This is the right outer skin of a welded outdoor charging cabinet. It surrounds a side door and carries a sprung rope drum that holds up a charging cable.

Measure forward from the cabinet's rear face and up from its floor sheet. The wall ends at 360, where the front corner pieces offer a 25 mm deep flange, and at 1989 under the roof. Between heights 849 and 1209 the corner pieces have only a plain edge, without the flange.

- Door: 0 to 335, heights 287 to 1691; it needs 3 mm of gap to its jamb.
- Cable pocket: 56 to 304, from the floor to 245.
- Drum bracket, on the outside: M5 threads at 165 and 195, heights 1883 and 1935. Its rope pulls down with up to 149 N, 78 mm out.
- Drum's hood: 4.2 mm screws from inside at 135 and 225, height 1749.
- Lamp lead: grommet for a 10 mm hole at 250, height 1909.

Rain, road salt, -25 to 45 °C. 800 a year.

One sheet of 2 mm electro-galvanised DC01 steel, laser cut, folded once, welded in and powder coated, suits 800 a year without a press tool.

The door reaches the cabinet's rear face, so its opening is a notch, 338 x 1410 mm, open at the rear edge. That leaves only 22 mm of wall in front of the door. A flat strip so narrow and 1410 long would buckle in handling and welding. The 25 mm flange along the front edge turns it into an angle, and also lies against the corner pieces' flange for the seam, wherever they have one.

A second notch, 248 wide and 245 high, takes the cable pocket. Between the two notches 39 mm of sheet remains.

The drum bracket sits on the full-width area above the door. Its rope tips it with 149 N × 78 mm = 11.6 N m. Over 52 mm of screw spacing that is about 112 N for each upper screw. The bracket's holes are 5.5 mm, the hood's 4.5 and the grommet's 10.

CAD program (CadQuery, mm):

```python
"""Side wall right.

x runs forward from the cabinet's rear face, y from its middle to the right, z up from the ground.
The top of the floor sheet, where the wall starts, is at z = 121.
"""

import cadquery as cq
from math import cos, radians, tan

BOTH = (-1, 1)  # left, right
CLEAR = {3: 3.4, 4: 4.5, 5: 5.5, 6: 6.6, 8: 9, 10: 11, 12: 13.5}  # clearance holes
T = 2  # sheet of body and doors; all bends have an inside radius of one thickness
HALF = 400
HEIGHT = 2135
CREST = 270
ROOF_ANGLE = 10
EAVE = HEIGHT - (HALF - CREST) * tan(radians(ROOF_ANGLE))
SEAM_X = 360  # between side wall and cheek
SIDE_X = SEAM_X / 2  # middle of hood and cable pocket
RETURN = 25
POCKET_HALF = 126
POCKET_TOP = 368
PLINTH_H = 118
FLOOR_T = 3
FLOOR_Z = PLINTH_H + FLOOR_T
VENT_Z = 1110
VENT_W = 335
VENT_H = 1404
GAP = 3
JAMB_Y = HALF - RETURN
LIGHT_LEAD = 70
GROMMET_HOLE = 10
HOOD_SCREWS = [(s * 45, 1870) for s in BOTH]
DRUM_Z = 2030
BRACKET_SCREWS = [(a * 15, DRUM_Z + b * 26) for a in BOTH for b in BOTH]


def side(x=0):
    """Sketch plane (x, z) on the outside of the wall, facing -y."""
    return cq.Workplane("XZ", origin=(x, HALF, 0))


def make_right_wall():
    wall = (
        cq.Workplane("XY", origin=(0, 0, FLOOR_Z))
        .moveTo(SEAM_X, JAMB_Y)
        .lineTo(SEAM_X, HALF - 2 * T)
        .tangentArcPoint((SEAM_X - 2 * T, HALF), relative=False)
        .lineTo(0, HALF)
        .lineTo(0, HALF - T)
        .lineTo(SEAM_X - 2 * T, HALF - T)
        .tangentArcPoint((SEAM_X - T, HALF - 2 * T), relative=False)
        .lineTo(SEAM_X - T, JAMB_Y)
        .close()
        .extrude(EAVE - T * cos(radians(ROOF_ANGLE)) - FLOOR_Z)
    )
    vent = (
        side()
        .center(0, VENT_Z)
        .rect(2 * (VENT_W + GAP), VENT_H + 2 * GAP)
        .extrude(T)
        .edges("|Y")
        .fillet(GAP)
    )
    pocket = side(SIDE_X).rect(2 * (POCKET_HALF - T), 2 * (POCKET_TOP - T)).extrude(T)
    bracket_holes = side(SIDE_X).pushPoints(BRACKET_SCREWS).circle(CLEAR[5] / 2).extrude(T)
    hood_holes = side(SIDE_X).pushPoints(HOOD_SCREWS).circle(CLEAR[4] / 2).extrude(T)
    grommet = side(SIDE_X).center(LIGHT_LEAD, DRUM_Z).circle(GROMMET_HOLE / 2).extrude(T)
    return wall.cut(vent).cut(pocket).cut(bracket_holes).cut(hood_holes).cut(grommet)


result = make_right_wall()
```
